- Upright of a tray-forming tool; it guides and holds the horizontal arm of one corner finger.
- Datum: x = 0 on the face towards the tray's side wall (inwards negative), y = 0 on the edge nearest the tool's middle, z = 0 at the tray's floor.
- Bracket: seat 26.1 mm wide centred on y = 13, its floor at x = -21, top at z = 118. M8 screws enter from inside at z = 40 and 93.
- Arm: 39.95 mm high, 16 thick, centred on z = 291, outer face at x = -11. It slides 33 mm along y; its inner end reaches y = 26 at the longest setting.
- M8 arm clamp at y = 47, undone weekly.
- The arm's taller part comes in to y = 73.5.
- A matching post stands 16 mm away, beyond y = 0.
- Fingertip loads at z = 0, up to y = 203.5: 50 N sideways or 250 N upwards.
- Yearly need: 200.

Fingertip accuracy depends on the arm's guide, so post, gusset and holder are one piece, milled from 80 x 25 mm 6061-T6 bar. Welding the holder on would pull its channel out of square.

The post is 21 x 26 mm. The worst bending comes from 250 N upwards at the fingertip, 191 mm along from the post's middle: 250 × 191/1,810 = 26 MPa, with the 10 mm edge bevel taken off. Stiffness matters more than strength here.

The holder reaches y = 70, short of the arm's taller part, and still grips 44 mm of arm at the longest setting. Its channel is 40 mm high, giving 0.05 mm nominal play, and its lips are 6 mm thick. The wall behind is 10.5 mm, enough for an 8 mm wire insert at the clamp.

A 6 mm gusset props the overhang. The holder is set back 0.5 mm from the post's finished faces, so those can be milled without touching it.

The model, in build123d:

```python
"""Post right. Origin: the lower corner between the outer face and the gap."""

from build123d import *

INSERT_D = 9.6
LEAD_IN = 0.5
POST_T = 21
POST_W = 26
POST_H = 265
POST_BEVEL = 10
POST_SCREW_Z = (40, 93)
HOLDER_L, HOLDER_H, HOLDER_CLAMP = 70, 52, 47
HOLDER_STEP = 0.5  # the holder is set back from the post's three finished faces
CHANNEL_H, CHANNEL_D = 40, 10
GUSSET_H, GUSSET_T = 33, 6
GUSSET_R, HOLDER_R = 6.5, 4.5  # where gusset and holder meet the post
BEVEL_STOP = 11  # the post's bevel runs out in a cone about a point so far under the holder
ARM_Z = POST_H + HOLDER_H / 2
MIN, MID, MAX = Align.MIN, Align.CENTER, Align.MAX


def post_corners():
    """Post, gusset and holder, anticlockwise: y, z and the radius of each corner."""
    top = POST_H + HOLDER_H
    return [(0, 0, 0), (POST_W, 0, 0), (POST_W, POST_H - GUSSET_H, GUSSET_R), (HOLDER_L, POST_H, 0), (HOLDER_L, top, 0), (0, top, 0)]


def face_at(origin, normal):
    """The plane of a hole's mouth; normal points out of the metal."""
    return Plane(origin, z_dir=normal)


bevel_end = POST_H - BEVEL_STOP
with BuildPart() as post:
    with BuildSketch(Plane.YZ) as outline:
        Polygon(*[c[:2] for c in post_corners()], align=None)
        fillet(outline.vertices().sort_by_distance((POST_W, POST_H - GUSSET_H, 0))[0], GUSSET_R)
        with Locations((HOLDER_STEP, POST_H - HOLDER_R)):
            RectangleRounded(HOLDER_L, 2 * HOLDER_H, HOLDER_R, align=(MAX, MIN), mode=Mode.SUBTRACT)
    extrude(amount=-POST_T)
    for face, depth in ((0, -POST_BEVEL), (-POST_T, POST_T - POST_BEVEL - GUSSET_T)):  # both sides of the gusset
        with BuildSketch(Plane.YZ.offset(face)):
            with Locations((POST_W, POST_H)):
                RectangleRounded(HOLDER_L, 2 * GUSSET_H, HOLDER_R, align=(MIN, MAX))
        extrude(amount=depth, mode=Mode.SUBTRACT)
    with BuildSketch():  # the long bevel
        Polygon((-POST_BEVEL, POST_W), (0, POST_W - POST_BEVEL), (0, POST_W + POST_BEVEL), align=None)
    extrude(amount=bevel_end, dir=(0, 0, 1), mode=Mode.SUBTRACT)
    with Locations(Plane((0, POST_W, bevel_end), x_dir=(0, 0, -1), z_dir=(-1, 0, 0))):
        Cone(POST_BEVEL, 0, POST_BEVEL, align=(MID, MID, MIN), mode=Mode.SUBTRACT)
    with Locations((-HOLDER_STEP, 0, POST_H), (-POST_T, 0, POST_H)):
        Box(HOLDER_STEP, HOLDER_L, HOLDER_H, align=(MIN, MIN, MIN), mode=Mode.SUBTRACT)
    with Locations((-POST_T, 0, ARM_Z)):  # the arm's channel
        Box(CHANNEL_D, HOLDER_L, CHANNEL_H, align=(MIN, MIN, MID), mode=Mode.SUBTRACT)
    lips = post.edges().filter_by(Axis.Y).filter_by_position(Axis.Z, ARM_Z - CHANNEL_H / 2 - 1, ARM_Z + CHANNEL_H / 2 + 1)
    chamfer(lips.group_by(Axis.X)[0], LEAD_IN)
    with Locations(face_at((0, HOLDER_CLAMP, ARM_Z), (1, 0, 0))):
        Hole(INSERT_D / 2)
    with Locations(*[face_at((0, POST_W / 2, z), (1, 0, 0)) for z in POST_SCREW_Z]):
        Hole(8 / 2)

result = post.part
```
